A 0.7 kg drone lands hard, sometimes on one corner, and needs a soft foot at each of four places: 4,000 a year. On the foot's vertical axis an M3 screw runs up from below; its button head, 5.7 mm across and 1.65 mm high, bears on the underside of a 1.5 mm plate 2.6 mm over the floor and must never touch the ground. The plate's tip, of 3.5 mm radius round the screw, enters the foot from the craft's middle; two of the tips widen inward by 12° a side and two by 27°. Above, at 11 mm over the floor, the foot meets a 5.9 mm boss and two ribs, 1 mm wide and 3.4 mm apart, that run out past the boss on both sides. The screw is held in an aluminium standoff on top of the boss.

The foot has to cushion landings and hold a plate tip. TPU gives the cushion, and 4,000 a year from one cavity shape justify a mould.

It is a tapered block 15 mm high. The sole is 9.2 x 9.3 mm and the top 14 x 14.7 mm, so that it spreads the load under the boss and the ribs.

A slot 1.5 mm high, open toward the craft's middle, takes the plate. It is cut for the 27° tips with 0.1 mm of play round the end, so the 12° tips also go in and one foot serves all four corners. A slide in the mould forms it.

The screw's head bears on the plate itself, in a 6.1 mm well. A well only 2.6 mm deep would keep the 1.65 mm head 0.95 mm off the floor at rest. A hard landing on one corner would close that gap, because the screw comes down with the boss as the foot gives. Even a solid block 11 mm high, 114 mm² in mean section and of TPU with a modulus of about 50 MPa, takes up only 0.23 J in 0.95 mm, which is 0.7 kg falling 34 mm. So the sole reaches 4 mm lower than the floor in the brief, and the well is 6.6 mm deep. The craft stands 4 mm higher, with the plate 6.6 mm and the boss 15 mm over the floor, and the gap is 4.95 mm. By the same sum a solid block 15 mm high takes up 4.7 J in 4.95 mm, which is a fall of 0.68 m, but the well makes the foot softer than that. Whether a hard landing closes that larger gap has to be tested. The screw hole above is tapered to release its core.

CAD program (build123d, mm):

```python
"""Foot."""

from math import cos, radians, sin, tan
from build123d import *

M3_CLEAR = 3.2
BELLY_Z, BELLY_T = 2.6, 1.5
GUARD_Z = 11
SOLE_Z = -4  # below the brief's floor, so that the craft stands higher and the screw's head has room to come down
TIP_R = 3.5
BELLY_END_TIP = 27
FOOT_WELL_D, FOOT_PLAY = 6.1, 0.1
FOOT_SOLE, FOOT_TOP = (4.6, 4.6, 4.8), (7.5, 6.5, 7.5)  # reach outward, inward and to each side
DRAFT = 0.75
BASE_DOWN = (Align.CENTER, Align.CENTER, Align.MAX)


def polar(r, angle):
    return Vector(r * cos(radians(angle)), r * sin(radians(angle)))


def bent(corners):
    """A closed wire through corners (x, y, radius), each rounded by its radius."""
    points, ends, edges = [Vector(x, y) for x, y, _ in corners], [], []
    for k, (point, (_, _, r)) in enumerate(zip(points, corners)):
        if not r:
            ends.append((point, point))
            continue
        back, ahead = (points[k - 1] - point).normalized(), (points[(k + 1) % len(points)] - point).normalized()
        half = radians(back.get_angle(ahead)) / 2
        ends.append((point + back * (r / tan(half)), point + ahead * (r / tan(half))))
        edges.append(Edge.make_three_point_arc(ends[-1][0], point + (back + ahead).normalized() * (r / sin(half) - r), ends[-1][1]))
    edges += [Edge.make_line(a[1], b[0]) for a, b in zip(ends, ends[1:] + ends[:1])]
    return Wire.combine(edges)[0]


def outline(corners):
    face = Face(bent(corners))
    return face if face.normal_at().Z > 0 else -face


def drill(points, d, z, depth):
    """Holes that go down from z, in the part being built."""
    with Locations(*[(x, y, z) for x, y in points]):
        Cylinder(d / 2, depth, align=BASE_DOWN, mode=Mode.SUBTRACT)


def core(points, d, z, depth):
    """Moulded holes that go down from z and narrow to d at the bottom, in the part being built."""
    with Locations(*[(x, y, z) for x, y in points]):
        Cone(d / 2, d / 2 + depth * tan(radians(2 * DRAFT)), depth, align=BASE_DOWN, mode=Mode.SUBTRACT)


def foot_slot(reach):
    """The room for a tip of the belly plate, out to x = reach."""
    side = polar(TIP_R + FOOT_PLAY, 90 + BELLY_END_TIP)
    spread = side.Y + (reach - side.X) * tan(radians(BELLY_END_TIP + 3))
    with BuildSketch(Plane.XY.offset(BELLY_Z)) as slot:
        Circle(TIP_R + FOOT_PLAY)
        Polygon((side.X, -side.Y), (reach, -spread), (reach, spread), (side.X, side.Y), align=None)
    return slot.sketch


# The screw's head bears on the belly plate itself, in a well that keeps it 4.95 off the ground at rest
with BuildPart() as foot:
    for z, (out, inward, half) in ((SOLE_Z, FOOT_SOLE), (GUARD_Z, FOOT_TOP)):
        with BuildSketch(Plane.XY.offset(z)):
            add(outline([(-out, -0.75 * half, 0.6 * half), (inward, -half, 1.2), (inward, half, 1.2), (-out, 0.75 * half, 0.6 * half)]))
    loft(ruled=True)
    extrude(foot_slot(2 * FOOT_TOP[1]), amount=BELLY_T, mode=Mode.SUBTRACT)
    core([(0, 0)], M3_CLEAR, GUARD_Z, GUARD_Z - BELLY_Z - BELLY_T)
    drill([(0, 0)], FOOT_WELL_D, BELLY_Z, BELLY_Z - SOLE_Z)

result = foot.part
```
